Where a drone's wing tubes pass through its foam fuselage, the foam needs help. Each side gets one part, so 600 a year; the same part should serve both sides. It lies on a flat foam seat inside the wall.

Datum: wing root leading edge; distances aft, heights above the wing's underside.
- Main sleeve: 14 mm carbon tube at 85 aft, 14 up. Rear sleeve: 12 mm, at 180 aft, 9 up. Both are glued in.
- At 4 g one wing lifts with 69 N.
- Wing connector: body 26 × 10 mm at 50 aft, 14 up, with leads behind it.
- The wing's snap hook comes through at 14 up: 10 mm high, 1.8 mm thick, front face at 162 aft. Its 1.5 mm barb points forward, catches on this part's inner face, and must spring aft to pass.
- Decks lie 40 mm above and 6 mm below the underside.

Foam crushes under a tube's edge, so the sleeves bear on plywood and the plywood spreads the load by glue. If the main sleeve took all 69 N, it would press on 14 × 2 mm with 2.5 MPa. The plate is 169 × 36 mm; some 4,000 mm² of bond remains after the cut-outs, at under 0.02 MPa.

The tube holes are 0.4 mm oversize, because the sleeves are aligned elsewhere and only glued here. The connector gets a 30 × 14 mm window.

The hook's slot matters most. Its front edge is at 161.9 mm, so nearly the whole barb overlaps the plywood, a harder edge than foam. The slot is 4.4 mm long, which leaves the 1.8 mm hook 2.5 mm to bend aft while the barb passes. A 48 × 20 mm window between the tubes saves weight. Flat and without a handed face, the laser-cut part fits either side.

CAD program (build123d, mm):

```python
"""Doubler. Drawn flat: X runs aft from the wing root's leading edge and Y up, with the wing's underside at Y = 86. The constants call these two y and z."""

from build123d import *

SLIP = 0.4
PLY = 2
DOUBLER_Y = (22, 191)
DOUBLER_Z = (84, 120)
TUBES = {"main": (85, 100, 14), "rear": (180, 95, 12)}  # y, z, the sleeve's diameter
RIB_WINDOWS = [(125, 103, 48, 20), (220, 98, 42, 14), (266, 94, 40, 8)]  # y, z, length, height
PLUG_Y = 50
PLUG_Z = 100
PLUG_WINDOW = (50, 14)
PLUG_BODY = (26, 10)
HOOK_Y = 162
HOOK_T = 1.8
HOOK_W = 10
CUT = Mode.SUBTRACT

with BuildPart() as part:
    with BuildSketch():
        with Locations((DOUBLER_Y[0], DOUBLER_Z[0])):
            RectangleRounded(DOUBLER_Y[1] - DOUBLER_Y[0], DOUBLER_Z[1] - DOUBLER_Z[0], 4, align=(Align.MIN, Align.MIN))
        for y, z, d in TUBES.values():
            with Locations((y, z)):
                Circle((d + SLIP) / 2, mode=CUT)
        with Locations(RIB_WINDOWS[0][:2]):
            RectangleRounded(*RIB_WINDOWS[0][2:], 4, mode=CUT)
        with Locations((PLUG_Y, PLUG_Z)):
            RectangleRounded(PLUG_BODY[0] + 4, PLUG_WINDOW[1], 3, mode=CUT)
        with Locations((HOOK_Y - 0.1, PLUG_Z)):
            Rectangle(HOOK_T + 2.6, HOOK_W + 1, align=(Align.MIN, Align.CENTER), mode=CUT)
    extrude(amount=PLY)

result = part.part
```
